- Presses a meter wire onto a terminal post. Datum: centre of the post's top face.
- The post is round, 9.6 mm across, and stands 2.2 mm above a plastic deck.
- An M5 screw passes through the saddle into the post; a washer, 10 mm outside, lies between its head and the saddle. Tightened to 2 N m.
- Takes a solid wire up to 4 mm² (2.26 mm thick) on either side of the screw, or a lug 10 mm wide. The wire must not squeeze out sideways.
- The fitter backs the screw off three turns, 2.4 mm, and turns the saddle toward his wire. A barrier wall stands 7.5 mm from the screw's axis.
- Indoor switchboard.
- 100,000 a year.

A wire under a flat washer is free to creep outward, so this clamp needs a lip on both sides. That makes it a bent strip: DC01 steel, 0.8 mm, from a progressive die, nickel plated against rust.

The lips stand 10.2 mm apart inside. This passes the 10 mm lug, clears the 9.6 mm post, and leaves 2.6 mm on each side of the screw for a 2.26 mm wire. They reach 2.0 mm below the plate: with no wire they end 0.2 mm above the deck, and with the thickest wire only 0.26 mm above the post's top, so the wire can't slip under them.

At 8.6 × 11.8 mm its corners swing on a 7.3 mm radius, just inside the barrier. The hole is 5.3 mm, and the bends have an inner radius of half the thickness.

CAD program (FreeCAD, mm):

```python
"""Saddle. Wire clamp with two lips turned down; it bears on z = 0."""

import FreeCAD as App
import Part
from FreeCAD import Vector

SADDLE_L, SADDLE_W, SADDLE_H = 8.6, 11.8, 2.8  # its lips take a solid wire to 4 mm2 beside the screw, or a lug 10 wide
SADDLE_T = 0.8
SADDLE_R = 0.4
SADDLE_HOLE = 5.3


def rounded_block(width, height, radius):
    """Block standing on the lips' lower edge, its two top edges along x rounded."""
    bottom = SADDLE_T - SADDLE_H
    block = Part.makeBox(SADDLE_L, width, height, Vector(-SADDLE_L / 2, -width / 2, bottom))
    edges = [
        e for e in block.Edges
        if abs(e.CenterOfMass.x) < 1e-6 and abs(e.CenterOfMass.z - (bottom + height)) < 1e-6
        and abs(e.Length - SADDLE_L) < 1e-6
    ]
    return block.makeFillet(radius, edges)


saddle = rounded_block(SADDLE_W, SADDLE_H, SADDLE_R + SADDLE_T)
saddle = saddle.cut(rounded_block(SADDLE_W - 2 * SADDLE_T, SADDLE_H - SADDLE_T, SADDLE_R))
saddle = saddle.cut(Part.makeCylinder(SADDLE_HOLE / 2, 2 * SADDLE_H, Vector(0, 0, -SADDLE_H)))

result = saddle.removeSplitter()
Part.show(result)
```
